- Frame of a click torque wrench; joins the hand grip to a swinging head. Positions are from the front end.
- A 5.9 mm pivot pin crosses at 5.5 mm, with 21.8 mm between its shoulders.
- The head's tail enters from the front: 17.5 mm thick, narrowing to 13 mm. It must strike the inside at 168.5 mm after about 1 degree of swing.
- A plain bush, 20 mm outside and 15 mm long, sits from 171 mm and goes in from the rear.
- Behind it come a 20 mm coil spring and a 20.35 mm piston. The piston's 4 mm guide peg reaches radius 11.4 mm and travels from 321.5 to 294.5 mm, plus 3 mm each way.
- The grip has an M25 × 1.5 internal thread, 26 mm long. This ends at 326.5 mm at the lowest setting and moves with the peg. The grip's front edge moves from 260.5 to 233.5 mm, 1.5 mm a turn, and needs a scale from 30 to 210 N m, 10 N m a turn.
- Load: 602 N sideways at 306 mm. Oil and damp.
- 20,000 a year.

The spring and the grip's thread settle the diameter: 25 mm outside and 20.5 mm inside at the rear. Bending is small, about 94 MPa near the bush, so drawn 42CrMo4 tube, machined and chromed, is ample.

The front bore stays at 19 mm. That leaves 3 mm beside the 13 mm tail, which gives the 1 degree of swing. It also leaves a step for the bush to seat against. Two flats, 21.5 mm apart, give the pin's shoulders a square bearing; the wall there is still 1.25 mm at its thinnest. They run out in a 45 mm radius.

The slot is 4.2 mm wide, on one side only, and its ends stop the peg 3 mm past each end of the scale. The tube is 329.5 mm long, so nearly all of the grip's thread stays engaged even at the rear stop. Nineteen ticks, one for each turn, and a lengthwise line form the scale. Ticks alone don't tell the setting, so every second one has a figure 2 mm high, from 30 N m at 260.5 mm to 210 N m at 233.5 mm, with "N m" once ahead of the 210. They are laser-marked after chroming, so that the grip slides over them. Centred beside its tick, a figure would be half hidden by the grip's edge at its own setting. Each therefore stands, foot toward the grip, on a laser-marked line that carries its tick on to one side. These lines are 3 mm apart, which leaves 1 mm to spare.

The model, in FreeCAD:

```python
"""Tube."""

import math

import FreeCAD as App
import Part
from FreeCAD import Vector

SHOULDER_X = 38.5
RING_GAP = 4
TUBE_D, TUBE_L, TUBE_CHAMFER = 25, 329.5, 0.4
TUBE_BORE, SPRING_BORE, BORE_CHAMFER = 19, 20.5, 0.3  # as drawn in front, drilled out behind the bush
FLATS_AF, FLATS_L, RUNOUT_R = 21.5, 104, 45  # flats milled on a thick wall instead of pressed
PIVOT_X = 48
PIVOT_HOLE = 6
PITCH = 1.5
TURNS = 18
THREAD_CHAMFER = 1
TICK_DEPTH, TICK_ANGLE, INDEX_DEPTH = 0.25, 24, 0.2
GUIDE_D = 4
GUIDE_AT = 4
SLOT_W = 4.2
TUBE_X = SHOULDER_X + RING_GAP
TRAVEL = PITCH * TURNS
OVERRUN = 2 * PITCH  # room past each end of the scale, to allow for springs of slightly different free length
ARM, BLOCK = 170, 6  # from the pivot to a small block behind the tail, and the block's length
FORK_L = 10.5
BUSH_D = 20
BUSH_L = 15
BUSH_DRILL = 19.7
SEAT_X = PIVOT_X + ARM
PLUNGER_X = SEAT_X + BLOCK
BUSH_X = PLUNGER_X - FORK_L
GRIP_X = 303
GRIP_L = 110
SLEEVE_IN = 10
PISTON_L = 43
SLEEVE_X = GRIP_X + GRIP_L - SLEEVE_IN
PISTON_X = SLEEVE_X - PISTON_L
ORIGIN, X_AXIS = Vector(0, 0, 0), Vector(1, 0, 0)


def polygon_face(points):
    return Part.Face(Part.makePolygon(points + points[:1]))


def tick_places():
    return [GRIP_X - TUBE_X - turn * PITCH for turn in range(TURNS + 1)]


def slot_ends():
    lowest, beyond = PISTON_X + GUIDE_AT - TUBE_X, OVERRUN - (SLOT_W - GUIDE_D) / 2
    return lowest - TRAVEL - beyond, lowest + beyond


def guide_slot():
    start, end = slot_ends()
    w = SLOT_W / 2
    a, b, c, d = Vector(start, -w, 0), Vector(end, -w, 0), Vector(end, w, 0), Vector(start, w, 0)
    return Part.Face(Part.Wire([
        Part.LineSegment(a, b).toShape(),
        Part.Arc(b, Vector(end + w, 0, 0), c).toShape(),
        Part.LineSegment(c, d).toShape(),
        Part.Arc(d, Vector(start - w, 0, 0), a).toShape(),
    ]))


def tube_inside():
    bore, drilled, seat, rear, c, step = TUBE_BORE / 2, BUSH_DRILL / 2, BUSH_D / 2, SPRING_BORE / 2, BORE_CHAMFER, BUSH_X - TUBE_X
    return [(0, bore + c), (c, bore), (step - 0.7, bore), (step - 0.6, drilled), (step, drilled), (step, seat), (step + BUSH_L, seat), (step + BUSH_L + 0.15, rear),
            (TUBE_L - c, rear), (TUBE_L, rear + c)]


r, c, ticks = TUBE_D / 2, TUBE_CHAMFER, tick_places()
tick = polygon_face([
    Vector(0, 0, r - TICK_DEPTH),
    Vector(2 * TICK_DEPTH, 0, r + TICK_DEPTH),
    Vector(-2 * TICK_DEPTH, 0, r + TICK_DEPTH),
]).revolve(ORIGIN, X_AXIS, 2 * TICK_ANGLE).rotated(ORIGIN, X_AXIS, -TICK_ANGLE)

low, high = FLATS_AF / 2, FLATS_AF / 2 + RUNOUT_R
flat_start, flat_end = Vector(0, -r, low), Vector(FLATS_L, -r, low)
runout_mid = Vector(FLATS_L + RUNOUT_R * math.sin(math.pi / 4), -r, high - RUNOUT_R * math.cos(math.pi / 4))
runout_end, flat_top = Vector(FLATS_L + RUNOUT_R, -r, high), Vector(0, -r, high)
flat = Part.Face(Part.Wire([
    Part.LineSegment(flat_start, flat_end).toShape(),
    Part.Arc(flat_end, runout_mid, runout_end).toShape(),
    Part.LineSegment(runout_end, flat_top).toShape(),
    Part.LineSegment(flat_top, flat_start).toShape(),
])).extrude(Vector(0, 2 * r, 0))

pivot_hole = Part.makeCylinder(PIVOT_HOLE / 2, 2 * r, Vector(PIVOT_X - TUBE_X, 0, -r))

profile = tube_inside() + [(TUBE_L, r - THREAD_CHAMFER), (TUBE_L - THREAD_CHAMFER, r), (c, r), (0, r - c)]
tube = polygon_face([Vector(x, 0, -radius) for x, radius in profile]).revolve(ORIGIN, X_AXIS, 360)
tube = tube.cut(flat)
tube = tube.cut(flat.mirror(ORIGIN, Vector(0, 0, 1)))
tube = tube.cut(pivot_hole)
tube = tube.cut(guide_slot().extrude(Vector(0, 0, r)))
for x in ticks:  # every second one gets its figure by laser after chroming, from 30 at ticks[0] to 210 at ticks[-1]
    tube = tube.cut(tick.translated(Vector(x, 0, 0)))

index_x = ticks[-1] - PITCH
index = polygon_face([  # the line that the grip is read against
    Vector(index_x, 0, r - INDEX_DEPTH),
    Vector(index_x, 2 * INDEX_DEPTH, r + INDEX_DEPTH),
    Vector(index_x, -2 * INDEX_DEPTH, r + INDEX_DEPTH),
]).extrude(Vector(TRAVEL + 1.5 * PITCH, 0, 0))

result = tube.cut(index)
Part.show(result)
```
